- Side wall of a cart's machine bay; holds the tray up. The machine inside needs air.
- Datum: x inward from this wall's outer face, y forward from its rear face, z up from the ground.
- Base pan: floor at z 104 with 3 mm inside radii, walls outside this part. M6 screws at y 32, 220, 408, z 124; from the rear at x 12, z 116 and 130.
- Tray: underside z 764, M6 at x 12, y 20, 50, 215.
- Rear rail: M6 at x 12, z 750 and 694. Its flanges run forward to y 15, from x 26 inward.
- Front rail: lies on a plane leaning 14 degrees, through y 268 at z 764; M6 at x 12, 14 and 46 mm down it. Its level flange fills the top from y 244 forward.
- Hose bracket outside: M6 at y 153 and 225, z 628 and 592; 50 N, up to 104 mm out.
- Cable hook at the rear: 10 mm square holes at x 12.5, z 639 and 601.
- Keep within x 27. About 300 N down. 2,000 a year.

Strength in compression is no problem: 300 N on one folded edge of about 36 mm² is 8 MPa. Buckling and sway matter, so I use 1 mm DC01 and put the stiffness in the folds. Front and rear edges turn in 25 mm and return 12 mm, which makes a channel of each.

The front edge follows the rail's 14 degree plane all the way down, so the wall grows from 268 mm deep at the top to 432 at the foot, where sway loads it most. A top flange lies under the tray and stops short of the front rail's flange.

The lower edge sits at z 107, above the base's bend radius. Every screw gets an 8.7 mm hole for a pressed-in nut, since 1 mm sheet holds no thread. Sixty-three 10 mm vents in nine columns spread with the slope. One round tool punches them all on the turret; then the blank is folded, the nuts go in and it is powder coated with the threads plugged.

CAD program (FreeCAD, mm):

```python
"""Left side."""

from math import cos, radians, sin, sqrt, tan

import FreeCAD as App
import Part
from FreeCAD import Vector

T = 1  # panels
T_HEAVY = 2  # base pan and the castor plates under it
NUT_HOLE = 8.7  # for an M6 self-clinching nut
CASTOR_H = 100
BASE_Z = CASTOR_H + T_HEAVY  # underside of the floor
BASE_R = 1.5 * T_HEAVY  # inside radius of its bends, as S355 needs
BASE_SIDE_SCREWS, BASE_SIDE_SCREW_Z = (32, 220, 408), 22
BASE_REAR_SCREWS = (14, 28)  # the lower one is raised clear of the bend
SIDE_Z, TRAY_Z = BASE_Z + T_HEAVY + BASE_R, 764  # this wall's lower and upper edges
SIDE_TOP, SLOPE = 268, 14  # depth at the top; lean of the front edge
FLANGE, RETURN, FLANGE_SCREW = 25, 12, 12  # flange, its return lip, outer face to its screws
VENT_D, VENT_TOP, VENT_PITCH, VENT_MARGIN, VENT_COLUMNS, VENT_ROWS = 10, 574, 28, 57, 9, 7
BRACKET_Y, BRACKET_Z = 189, 640  # middle of the hose bracket, top of its shelf
TOP_SCREWS = (20, 50, 215)  # tray to top flanges
RAIL_SCREWS = (14, 70)
EAR_SCREWS = (14, 46)
PEG = 10
PEG_PITCH = 38
BRACKET_SCREW_X, BRACKET_SCREWS = 36, (12, 48)
HOOK_Z = 639  # middle of the upper square hole in the rear flanges
SIDES = (-1, 1)
X, Y, Z = Vector(1, 0, 0), Vector(0, 1, 0), Vector(0, 0, 1)
FRONT = Vector(0, SIDE_TOP, TRAY_Z)  # top of the sloping front face
FRONT_NORMAL = Vector(0, cos(radians(SLOPE)), sin(radians(SLOPE)))
FRONT_DOWN = Vector(0, sin(radians(SLOPE)), -cos(radians(SLOPE)))  # runs down the slope
BRACKET_HOLES = [(s * BRACKET_SCREW_X, -drop) for s in SIDES for drop in BRACKET_SCREWS]


def front_y(z):
    """The side panels' sloping front face at height z."""
    return SIDE_TOP + (TRAY_Z - z) * tan(radians(SLOPE))


def profile(corners):
    """A face from its square corners, each a point and the radius of its bend."""
    edges = []
    for i, (corner, r) in enumerate(corners):
        following, following_r = corners[(i + 1) % len(corners)]
        back = (corners[i - 1][0] - corner).normalize()
        ahead = (following - corner).normalize()
        if r:
            middle = corner + (back + ahead) * (r * (1 - sqrt(0.5)))
            edges.append(Part.Arc(corner + back * r, middle, corner + ahead * r).toShape())
        edges.append(Part.makeLine(corner + ahead * r, following - ahead * following_r))
    return Part.Face(Part.Wire(edges))


def channel(origin, inward, run):
    """A flange with its return lip, bent from the panel and extruded along run."""
    corners = [
        (0, 3 * T, 0),
        (0, 0, 2 * T),
        (FLANGE, 0, 2 * T),
        (FLANGE, RETURN, 0),
        (FLANGE - T, RETURN, 0),
        (FLANGE - T, T, T),
        (T, T, T),
        (T, 3 * T, 0),
    ]
    return profile([(origin + X * x + inward * y, r) for x, y, r in corners]).extrude(run)


def nut_holes(normal, points):
    """Cutters for the nut holes in a panel whose outer face holds the points."""
    return [Part.makeCylinder(NUT_HOLE / 2, 2 * T, point - normal * T, normal) for point in points]


def side_panel():
    """What both sides share. Outer face at x = 0, flanges toward +x."""
    top, setback = TRAY_Z - 2 * T, 2 * T / cos(radians(SLOPE))
    slope_length = (TRAY_Z - SIDE_Z) / cos(radians(SLOPE))

    vents = []
    for z in (VENT_TOP - row * VENT_PITCH for row in range(VENT_ROWS)):  # the rows spread with the slope
        pitch = (front_y(z) - 2 * VENT_MARGIN) / (VENT_COLUMNS - 1)
        vents += [
            Part.makeCylinder(VENT_D / 2, T, Vector(0, VENT_MARGIN + column * pitch, z), X)
            for column in range(VENT_COLUMNS)
        ]

    outline = Part.makePolygon([
        Vector(0, 2 * T, SIDE_Z),
        Vector(0, front_y(SIDE_Z) - setback, SIDE_Z),
        Vector(0, front_y(top) - setback, top),
        Vector(0, 2 * T, top),
        Vector(0, 2 * T, SIDE_Z),
    ])
    panel = Part.Face(outline).extrude(X * T).cut(vents)

    rear_flange = channel(Vector(0, 0, SIDE_Z), Y, Z * (top - SIDE_Z))
    front_flange = channel(
        FRONT + FRONT_DOWN * (5 * T),
        FRONT_NORMAL * -1,
        FRONT_DOWN * (slope_length - 10 * T),
    )
    # top flange under the tray; it ends behind the front rail's
    top_flange = profile([
        (Vector(0, 2 * T, top - T), 0),
        (Vector(0, 2 * T, TRAY_Z), 2 * T),
        (Vector(FLANGE, 2 * T, TRAY_Z), 0),
        (Vector(FLANGE, 2 * T, TRAY_Z - T), 0),
        (Vector(T, 2 * T, TRAY_Z - T), T),
        (Vector(T, 2 * T, top - T), 0),
    ]).extrude(Y * (SIDE_TOP - FLANGE - 4 * T))

    rear_screws = [BASE_Z + z for z in BASE_REAR_SCREWS] + [TRAY_Z - z for z in RAIL_SCREWS]
    hook_holes = [  # for the cable hook's tabs
        Part.makeBox(PEG, 2 * T, PEG, Vector((FLANGE - PEG) / 2, -T, z - PEG / 2))
        for z in (HOOK_Z, HOOK_Z - PEG_PITCH)
    ]
    holes = (
        nut_holes(X, [Vector(0, y, BASE_Z + BASE_SIDE_SCREW_Z) for y in BASE_SIDE_SCREWS])
        + nut_holes(Y, [Vector(FLANGE_SCREW, 0, z) for z in rear_screws])
        + hook_holes
        + nut_holes(FRONT_NORMAL, [FRONT + X * FLANGE_SCREW + FRONT_DOWN * down for down in EAR_SCREWS])
        + nut_holes(Z, [Vector(FLANGE_SCREW, y, TRAY_Z) for y in TOP_SCREWS])
    )
    return panel.fuse([rear_flange, front_flange, top_flange]).removeSplitter().cut(holes)


bracket_holes = nut_holes(X, [Vector(0, BRACKET_Y + y, BRACKET_Z + z) for y, z in BRACKET_HOLES])
result = side_panel().cut(bracket_holes).removeSplitter()
Part.show(result)
```
